A 720 g flight pack, 50 x 164 x 40 mm, slides into a camera drone from the tail until its nose meets a 2 mm pad 36 mm ahead of the craft's centre; we need 40 a year of the part that guides it, parts it from boards and wiring, anchors a 16 mm strap and holds a 32 x 28 x 16 mm power socket with two M3 threads in its top. It sits between decks 50 mm apart on 5 mm posts, two 70.5 mm aft and 29.6 mm off centre, and two 43 mm ahead and 18 mm off centre that arrive with the top deck and must find their own way in. Four 6 mm leads run forward under the top deck, which is open 39.6 mm wide from 60 mm aft, the lower deck ends 85 mm aft, and the plug, rocked with up to 50 N, must be gripped above rings that top out 66.5 mm over the lower deck.

Forty a year won't pay for a mould, and the shape has undercuts, so it is sintered in PA12, lying on its floor to keep the post bores round.

The bore is 51.6 x 41.2 mm, an easy slide for the pack. With 1.2 mm floor and roof the tunnel is 43.6 mm high, leaving 6.4 mm above it for the 6 mm leads. Sleeves with 5.6 mm bores drop over the posts; the front pair open in funnels. Those two posts also stand right behind the end wall, so metal backs it when the pack pushes forward.

The mouth flares 1.2 mm. The pack stands 8 mm out of it, and a floor window behind the lower deck lets a thumb start it. Bars above and below the mouth take the strap.

The socket leans up 30 degrees, which brings its plug above the rings. A 5 mm thick bridge passes the plug's forces to the side walls.

CAD program (FreeCAD, mm):

```python
"""Battery tunnel. Guides the pack, parts it from boards, leads and propellers, and carries the battery socket.

x = y = 0 is the craft's centre, and +y points aft. z = 0 is the ground, 21.5 below the top of the lower deck, on which the tunnel stands.
"""

import FreeCAD as App
import Part
from FreeCAD import Vector

THIN = 2.5
MEDIUM = 3
M3_CLEAR = 3.2
RING_T = MEDIUM
HUB_BLEND = 8
POST_D = 5
BODY_POST = 50
SPACER = 11
Z_LOW_RING = 5
Z_LOW_DECK = Z_LOW_RING + RING_T + SPACER
Z_BAY = Z_LOW_DECK + THIN
Z_TOP_DECK = Z_BAY + BODY_POST
DECK_Y = 85
TAIL_POST, STOP_POST = (29.6, 70.5), (18, -43)      # these hold the battery tunnel
SOCKET_PLAY = 1
PACK, PACK_FRONT = (50, 164, 40), -36       # 6S 4500 mAh, 328 cm3
PACK_PLAY, PACK_HEADROOM, PAD_T = 0.8, 1.2, 2
TUNNEL_WALL, TUNNEL_SKIN, TUNNEL_END = 1.4, 1.2, 120
MOUTH_L, MOUTH_FLARE, SLEEVE_D = 5, 1.2, 8.6
THUMB_WINDOW, THUMB_WINDOW_Y, PAD_WINDOW = (30, 24), 99, 14
STRAP_W, STRAP_T, STRAP_BAR, STRAP_Y, STRAP_LUG = 16, 1.2, 4, 117, 3
MAIN = (32, 28, 16)
MAIN_DEEP = 10
MAIN_Y = 94
MAIN_RISE = 9
MAIN_LEAN = 30
MAIN_HOLES = (5, 13)
MAIN_WALL = 2.5
MAIN_PLAY = 0.3
NOTCH_Y, BRIDGE_T, BRIDGE_END = 60, 5, 110                  # the top deck is notched for the main leads
Z_PACK = Z_BAY + TUNNEL_SKIN
Z_ROOF = Z_PACK + PACK[2] + PACK_HEADROOM + TUNNEL_SKIN     # the main leads lie between this and the top deck
STRAP_RISE = PACK[2] / 2 + PACK_HEADROOM + TUNNEL_SKIN + MOUTH_FLARE + STRAP_T + STRAP_BAR / 2 + 0.4
MAIN_X = MAIN[0] / 2 + MAIN_PLAY + MAIN_WALL
MAIN_PLACE = App.Placement(Vector(0, MAIN_Y, Z_TOP_DECK + MAIN_RISE), App.Rotation(Vector(1, 0, 0), MAIN_LEAN))
HOLDER_PLAY = 0.6
SIDES = (1, -1)                                     # left, right


def pair(x, y):
    return [(x, y), (-x, y)]


wide, high, front = PACK[0] + 2 * PACK_PLAY, PACK[2] + PACK_HEADROOM, PACK_FRONT - PAD_T
middle, z_bar, z_deck = Z_PACK + high / 2, Z_PACK + PACK[2] / 2, Z_TOP_DECK + THIN
outside, top = (wide + 2 * TUNNEL_WALL, high + 2 * TUNNEL_SKIN), MAIN[2] / 2 + MAIN_WALL
sleeve_end, posts, post_h = MAIN[1] - MAIN_DEEP / 2, pair(*TAIL_POST) + pair(*STOP_POST), BODY_POST - HOLDER_PLAY / 2


def across(y):
    return App.Placement(Vector(0, y, middle), App.Rotation(Vector(1, 0, 0), 90))


def on_socket(y, z):
    point = MAIN_PLACE.multVec(Vector(0, y, z))
    return point.y, point.z


def block(x, y, z, centre):
    return Part.makeBox(x, y, z, centre - Vector(x / 2, y / 2, z / 2))


def rounded_block(x, y, z, radius):
    """Stands on z = 0, with its upright edges rounded."""
    box = block(x, y, z, Vector(0, 0, z / 2))
    return box.makeFillet(radius, [e for e in box.Edges if abs(e.CenterOfMass.z - z / 2) < 1e-6])


def slab(half, *points):
    """Outline of (y, z) points, extruded to both sides of x = 0."""
    outline = [Vector(-half, y, z) for y, z in points]
    return Part.Face(Part.makePolygon(outline + outline[:1])).extrude(Vector(2 * half, 0, 0))


def rectangle(x, z, y):
    corners = [Vector(sx * x / 2, y, middle + sz * z / 2) for sx, sz in ((-1, -1), (1, -1), (1, 1), (-1, 1))]
    return Part.makePolygon(corners + corners[:1])


tunnel = rounded_block(*outside, TUNNEL_END - front + TUNNEL_WALL, TUNNEL_SKIN).transformed(across(TUNNEL_END).toMatrix())

# collar of the mouth
collar = rounded_block(outside[0] + 2 * MOUTH_FLARE, outside[1] + 2 * MOUTH_FLARE, MOUTH_L, 2 * TUNNEL_SKIN)
tunnel = tunnel.fuse(collar.transformed(across(TUNNEL_END).toMatrix())).removeSplitter()

# the bridge takes the plug's forces to the side walls
bridge = Part.makeBox(outside[0], BRIDGE_END - DECK_Y - 1, BRIDGE_T, Vector(-outside[0] / 2, DECK_Y + 1, Z_ROOF - TUNNEL_SKIN))
tunnel = tunnel.fuse(bridge).removeSplitter()

# the socket's sleeve, and the cheeks that line the deck's notch
lip = NOTCH_Y + SOCKET_PLAY
sleeve = slab(MAIN_X, (lip, Z_ROOF), (BRIDGE_END, Z_ROOF), (BRIDGE_END, Z_TOP_DECK), on_socket(sleeve_end, -top), on_socket(sleeve_end, top),
              on_socket(-MAIN_WALL, top), (TAIL_POST[1], z_deck), (lip, z_deck))
tunnel = tunnel.fuse(sleeve).removeSplitter()

# the leads' way
way = slab(MAIN_X - MAIN_WALL, (NOTCH_Y, Z_ROOF), (DECK_Y + 1, Z_ROOF), (DECK_Y + 1, Z_ROOF - TUNNEL_SKIN + BRIDGE_T), on_socket(-MAIN_WALL, -top),
           on_socket(-MAIN_WALL, top + 1), (lip + MAIN_WALL, z_deck + BRIDGE_T), (lip + MAIN_WALL, Z_TOP_DECK), (NOTCH_Y, Z_TOP_DECK))
tunnel = tunnel.cut(way)

socket = [
    block(MAIN[0] + 2 * MAIN_PLAY, MAIN[1], MAIN[2] + MAIN_PLAY, Vector(0, MAIN[1] / 2, -MAIN_PLAY / 2)),
    block(MAIN[0] - 3, 4 * MAIN_WALL, MAIN[2], Vector(0, 0, 0)),
]
socket += [Part.makeCylinder(M3_CLEAR / 2 + 0.1, MAIN[2], Vector(0, y, 0)) for y in MAIN_HOLES]
for tool in socket:
    tunnel = tunnel.cut(tool.transformed(MAIN_PLACE.toMatrix()))
tunnel = tunnel.removeSplitter()

tunnel = tunnel.multiFuse([Part.makeCylinder(SLEEVE_D / 2, post_h, Vector(x, y, Z_BAY)) for x, y in posts]).removeSplitter()

# lugs and bars for the strap
lugs = [block(STRAP_LUG, 2 * (TUNNEL_END - STRAP_Y), 2 * STRAP_RISE + STRAP_BAR + 2,
              Vector(s * (STRAP_W + STRAP_LUG + 1) / 2, STRAP_Y, z_bar)) for s in SIDES]
bars = [Part.makeCylinder(STRAP_BAR / 2, STRAP_W + STRAP_LUG,
                          Vector(-(STRAP_W + STRAP_LUG) / 2, STRAP_Y, z_bar + s * STRAP_RISE), Vector(1, 0, 0)) for s in SIDES]
tunnel = tunnel.multiFuse(lugs + bars).removeSplitter()

tunnel = tunnel.cut(Part.makeBox(wide, TUNNEL_END - front, high, Vector(-wide / 2, front, middle - high / 2)))
tunnel = tunnel.cut(Part.makeLoft([
    rectangle(wide + 2 * MOUTH_FLARE, high + 2 * MOUTH_FLARE, TUNNEL_END),
    rectangle(wide, high, TUNNEL_END - MOUTH_L),
], True))

for x, y in posts:
    tunnel = tunnel.cut(Part.makeCylinder((POST_D + HOLDER_PLAY) / 2, post_h, Vector(x, y, Z_BAY)))
for x, y in pair(*STOP_POST):       # these two pilot the top half
    tunnel = tunnel.cut(Part.makeCone(POST_D / 2, SLEEVE_D / 2 - 0.8, 3, Vector(x, y, Z_BAY + post_h - 3)))

# a thumb starts the pack aft here
tunnel = tunnel.cut(rounded_block(*THUMB_WINDOW, TUNNEL_SKIN, HUB_BLEND).translated(Vector(0, THUMB_WINDOW_Y, Z_BAY)))

# the pad goes in here
tunnel = tunnel.cut(Part.makeBox(wide, PAD_WINDOW, TUNNEL_SKIN, Vector(-wide / 2, front, Z_ROOF - TUNNEL_SKIN)))

result = tunnel.removeSplitter()
Part.show(result)
```
